Under a robot vacuum cleaner, behind and beside the suction mouth, a soft piece must stop the dirt that the robot drives over and guide it in, yet give way to rug edges 5 mm high. Taking the middle of the mouth's rear edge as datum, the mouth is 71 mm wide and 15 long, and the piece lies in a recess 1.2 mm deep, 7 mm above the floor at its mouth: 82.1 wide at 14.65 behind, widening to 127.3 at 8.9 ahead, and ending 21.15 ahead. Four 3 mm holes go through the 1.6 mm plate above it, at 56 to each side and 11 ahead, and at 30 to each side and 10 behind. On each side a turning brush sweeps the floor below the piece, with bristles up to 1.8 mm above the floor, and must run free of it. It drags through grit, should be replaceable without glue, and is needed 30,000 times a year.

It has to bend at every rug edge and spring back, so the whole piece is moulded in thermoplastic elastomer. A 1.2 mm plate fills the recess flush, with 0.15 mm of play round it and the mouth cut out.

Behind the mouth stands a blade as wide as the mouth, 1.5 mm thick and 6 mm high. It ends 1 mm above the floor: low enough to stop crumbs, without rubbing on a flat floor all the time. From near its ends, two wings slant forward and outward to about 55 mm from the centre line, to lead dirt in from beside the mouth. They can't reach as low as the blade, because the side brushes would strike them. So they are 4.5 mm high and end 2.5 mm above the floor, 0.7 mm above the bristles; only 3.2 mm high, they would let crumbs of up to 3.8 mm pass. They are 1.5 mm thick throughout, so that they still bend at rug edges: at 3 mm they would be eight times as stiff. They start 0.5 mm from the blade's ends, which lets blade and wings bend separately, where a gap of 2.5 mm would let small crumbs escape to the rear. Crumbs under 2.5 mm still pass below the wings. That miss stays, unless a trial with wings 6 mm high shows that wings and bristles stand the strokes. Such wings wouldn't run free of the brushes, as the brief demands, so whether to allow them is the lead engineer's choice.

Four studs hold it without glue. Their 4 mm heads taper to 2 mm, squeeze through the 3 mm holes and catch behind the plate. The material is soft enough for the heads to strip out of the mould too.

CAD program (CadQuery, mm):

```python
"""Nozzle lip, as it lies in the robot: x points right, y forward, z up from the floor. The middle of the mouth's rear edge is at x = 0, y = 40."""

import math
import cadquery as cq

DRAFT = 0.6
MOUTH = (-35.5, 35.5, 40, 55)
NOZZLE_LIP = [(-41, 25.5), (41, 25.5), (63.5, 49), (63.5, 61), (-63.5, 61), (-63.5, 49)]
LIP_STUDS = [(-56, 51), (56, 51), (-30, 30), (30, 30)]
Z_NOZZLE = 7


def rib(a, b, t, z0, z1):
    """A straight wall from a to b, t thick at its root z0."""
    length = math.dist(a, b)
    root = cq.Plane(origin=(*a, z0), xDir=(b[0] - a[0], b[1] - a[1], 0), normal=(0, 0, z1 - z0))
    return cq.Workplane(root).moveTo(length / 2, 0).rect(length, t).extrude(abs(z1 - z0), taper=DRAFT)


x0, x1, y0, y1 = MOUTH
top = Z_NOZZLE + 1.2

mouth = (
    cq.Workplane("XY", origin=((x0 + x1) / 2, (y0 + y1) / 2, Z_NOZZLE))
    .rect(x1 - x0, y1 - y0)
    .extrude(top - Z_NOZZLE)
    .edges("|Z")
    .fillet(1)
)
lip = cq.Workplane("XY", origin=(0, 0, Z_NOZZLE)).polyline(NOZZLE_LIP).close().extrude(top - Z_NOZZLE).cut(mouth)

wing = rib((x1 + 1.05, y0 - 1.6), (54.5, 57.9), 1.5, Z_NOZZLE, 2.5)  # the wings end 0.7 above the brushes' bristles
lip = lip.union(rib((x0, y0 - 1.6), (x1, y0 - 1.6), 1.5, Z_NOZZLE, 1)).union(wing).union(wing.mirror("YZ"))

stud = (
    cq.Workplane("XZ")
    .polyline([(0, top), (1.45, top), (1.45, top + 1.6), (2, top + 1.6), (1, top + 3.6), (0, top + 3.6)])
    .close()
    .revolve(360, (0, 0, 0), (0, 1, 0))
)
for x, y in LIP_STUDS:
    lip = lip.union(stud.translate((x, y, 0)))

result = lip
```
